- The job: hold a flat ring magnet that tells a servo motor's controller where the rotor stands.
- It turns at up to 6,000 rpm on a 13.97 mm shaft. A 3 mm wide key, up to 8.2 mm from the axis, reaches in from the front to z 4.5.
- Datum: front face, z = 0. There it presses on another hub, 25 mm across.
- A fixed steel plate with a 28 mm bore surrounds it at z 0 to 1.
- Magnet: bore 24, outside 38, 3.5 thick, at z 4.5 to 8, with six poles on its rear face. Fixed sensors read that face 16 mm from the axis. The poles are set from the keyway, after gluing.
- A clamp nut, 18 mm across flats, presses from behind at z 8.5.
- 3,000 a year, at about 100 °C.

The sensors read only the magnet's rear face, so iron behind its front face helps to drive the field toward them. The hub's flange is that iron: 38 across like the magnet, and 1.4 thick. This asks for steel, and free-cutting bar turns quickly.

In front of the flange a nose of 22 passes through the fixed plate with 3 mm to spare all round. The flange begins at z 3.1, 2.1 mm behind the plate.

The magnet sits on a 23.92 shoulder with a thin film of glue. The hub ends at z 8.5, half a millimetre beyond the magnet, so the nut clamps steel and cannot crack the ferrite. The keyway runs right through and also locates the hub when the ring is magnetised.

The part in CadQuery (millimetres):

```python
"""Position hub. Its flange is the back iron of the position magnet."""

import cadquery as cq

RESIN = 0.04
HUB_KEY = (3, 16, 1.8)
KEY_ROOM = 0.3
HUB_SEAT_D = 14
POSITION_MAGNET = (24, 38, 3.5)
HUB_NOSE_D = 22
POSITION_HUB_AT = 244
POSITION_MAGNET_AT = 248.5
NUT_AT = 252.5


def stepped(steps):
    """The contour of shaft steps, each with its lead-in chamfer."""
    return [p for d, a, b, lead in steps for p in ((d / 2 - lead, a), (d / 2, a + (lead if b > a else -lead)), (d / 2, b))]


def keyway_floor(key, d):
    """How far from the axis the keyway in a hub ends."""
    return d / 2 - key[2] + key[0] + KEY_ROOM


POSITION_HUB_LENGTH, POSITION_SHOULDER = NUT_AT - POSITION_HUB_AT, POSITION_MAGNET_AT - POSITION_HUB_AT
POSITION_HUB_REAR = stepped([(POSITION_MAGNET[0] - 2 * RESIN, POSITION_HUB_LENGTH, POSITION_SHOULDER, 0.5), (POSITION_MAGNET[1], POSITION_SHOULDER, POSITION_SHOULDER - 1.4, 0.3)])
POSITION_HUB_FRONT = stepped([(HUB_NOSE_D, 0, POSITION_SHOULDER - 1.4, 0.4)])
front = POSITION_HUB_FRONT
rear = POSITION_HUB_REAR

r, length = HUB_SEAT_D / 2, POSITION_HUB_LENGTH
hub = (
    cq.Workplane("XZ")
    .polyline([*front, *rear[::-1], (r + 0.6, length), (r, length - 0.6), (r, 0.6), (r + 0.6, 0)])
    .close()
    .revolve(360, (0, 0), (0, 1))
)
keyway = (
    cq.Workplane("XY")
    .rect(keyway_floor(HUB_KEY, HUB_SEAT_D), HUB_KEY[0], centered=(False, True))  # JS9
    .extrude(length)
)

result = hub.cut(keyway)
```
